Design the fuselage-side socket for a drone's plug-in rotor arm, clockwise rotors only. Datum: centre of the mouth, z outward along the arm, y up, angles from x.

- Arm: a 26 mm flange seats on the mouth. Its spigot is 22.94 across to z -5.1, then 21.94 to z -11.7, with an O-ring at z -8.8 that stands 22.6 across. Two 3 mm lugs at 30° and 150°, z -2.4, reach radius 12.8. Anticlockwise arms have theirs at 15° and 165° and must not enter.
- Collar: M28 x 1.5 internal thread, pulls about 270 N.
- Electrical receptacle: 13 mm, z -12 to -24, then a 9.7 sleeve; a key 3 wide, 1 high and 2.3 long at its bottom, from z -12 inward.
- Fuselage end wall: z -9 to -11, with a 25.7 hole that closes round the socket in two halves. A 2 mm sponge washer with a 25.2 bore lies round the socket outside it.
- Centre plate, 1.5 thick, on y 9.5 from z -13.8 inward; shell boss under y -9.5 at z -29.

Thrust is 15 N, 158 outside the mouth. It lives in the rain. 4,000 a year.

Nearly everything here is round and concentric, with a thread that is worked at every hire, so it is turned from 6061-T6 and then milled.

The bore does two jobs. The first 5.5 mm is 23 across, so the O-ring passes the lug slots untouched. A cone of about 18° then leads it into the 22 mm sealing bore. The slots are 3.1 wide at 30° and 150° only, which keeps the other arms out.

Behind 6.5 mm of thread the outside drops to 25.6 for the end wall, and a 28.8 flange sits inside that wall. At the relief the wall is at least 1.6 thick: 15 x 165 N mm over 690 mm³ is 3.6 MPa, and the collar's pull adds about 2.

Flats at y ±9.5 meet plate and boss. Four M2.5 holes above and one M3 below hold it, so that the two sides share the arm's moment as push and pull. The receptacle stops on a shoulder at z -24, and a notch clocks it.

The model, in CadQuery:

```python
"""Arm socket CW. ."""

import cadquery as cq

BOTH = (1, -1)
WALL = 2
SHOULDER_END = 108
ROOT_SCREW_REACH = 88
PLATE_Z = 9.5
MOUTH = 117
THREAD_D = 28
THREAD_LENGTH = 6.5
RELIEF_D = 25.6
SPIGOT_D, SOCKET_DEPTH, SOCKET_LENGTH, SOCKET_TAIL_D, SOCKET_BORE = 22, 12, 33, 24, 10
RECEPTACLE_D = 13
RECEPTACLE_END = -24
KEY_W, KEY_H, KEY_DEPTH = 3, 1, 2.5  # the notches that clock plug and receptacle
SOCKET_SCREWS = [(sx * 4, z) for z in (-17.5, -29) for sx in BOTH]
ENTRY_D, ENTRY_DEPTH, ENTRY_CONE = 23, 5.5, 1.5
LUG_D = 3
LUG_Z = -2.4
LUG_ANGLES = {1: (15, 165), -1: (30, 150)}  # by turning sense, so that an arm enters only a socket of its own hand

RELIEF_END = SHOULDER_END - WALL - 0.4 - MOUTH  # the socket's flange lies behind the shell's end wall
SOCKET_OUTSIDE = [(12.9, 0), (THREAD_D / 2, -1.1), (THREAD_D / 2, -THREAD_LENGTH), (RELIEF_D / 2, -THREAD_LENGTH), (RELIEF_D / 2, RELIEF_END), (14.4, RELIEF_END),
                  (14.4, RELIEF_END - 2), (SOCKET_TAIL_D / 2, RELIEF_END - 2), (SOCKET_TAIL_D / 2, 0.5 - SOCKET_LENGTH), (SOCKET_TAIL_D / 2 - 0.5, -SOCKET_LENGTH)]
SOCKET_INSIDE = [(ENTRY_D / 2 + 0.3, 0), (ENTRY_D / 2, -0.8), (ENTRY_D / 2, -ENTRY_DEPTH), (SPIGOT_D / 2, -ENTRY_DEPTH - ENTRY_CONE),
                 (SPIGOT_D / 2, -SOCKET_DEPTH), (RECEPTACLE_D / 2 + 0.4, -SOCKET_DEPTH), (RECEPTACLE_D / 2, -SOCKET_DEPTH - 0.4),
                 (RECEPTACLE_D / 2, RECEPTACLE_END), (SOCKET_BORE / 2, RECEPTACLE_END), (SOCKET_BORE / 2, -SOCKET_LENGTH)]
SOCKET_FLAT_END, LUG_SLOT, LUG_SLOT_DEPTH = RELIEF_END - 2.2, LUG_D + 0.1, LUG_D / 2 + 0.5 - LUG_Z


def key(seat_d, z0, z1):
    """A round-ended notch at the bottom of a plug's seat."""
    reach = seat_d / 2 + KEY_H
    return (
        cq.Workplane("XY", origin=(0, 0, z0))
        .center(0, -reach / 2)
        .rect(KEY_W, reach)
        .extrude(z1 - z0)
        .edges("|Z and <Y")
        .fillet(KEY_W / 2 - 0.01)
    )


sense = -1

socket = (
    cq.Workplane("XZ")
    .polyline(SOCKET_OUTSIDE + SOCKET_INSIDE[::-1])
    .close()
    .revolve(360, (0, 0, 0), (0, 1, 0))
)

flats = (
    cq.Workplane("XY", origin=(0, 0, SOCKET_FLAT_END))
    .pushPoints([(0, s * (PLATE_Z + 15) / 2) for s in BOTH])
    .rect(30, 15 - PLATE_Z)
    .extrude(-40 - SOCKET_FLAT_END)
)
socket = socket.cut(flats)

lug_slot = (
    cq.Workplane("XY")
    .box(7, LUG_SLOT, LUG_SLOT_DEPTH + 1, centered=(False, True, False))
    .translate((9, 0, -LUG_SLOT_DEPTH))
)
for a in LUG_ANGLES[sense]:
    socket = socket.cut(lug_slot.rotate((0, 0, 0), (0, 0, 1), a))

socket = socket.cut(key(RECEPTACLE_D, -SOCKET_DEPTH - KEY_DEPTH, 0))

screws = (
    cq.Workplane("XZ")
    .workplane(offset=-PLATE_Z - 1)
    .pushPoints(SOCKET_SCREWS)
    .circle(2.5 / 2)
    .extrude(PLATE_Z + 1 - 1.9)
)
root_screw = (
    cq.Workplane("XZ")
    .center(0, ROOT_SCREW_REACH - MOUTH)
    .circle(3 / 2)
    .extrude(PLATE_Z + 1)
)
socket = socket.cut(screws).cut(root_screw)

result = socket
```
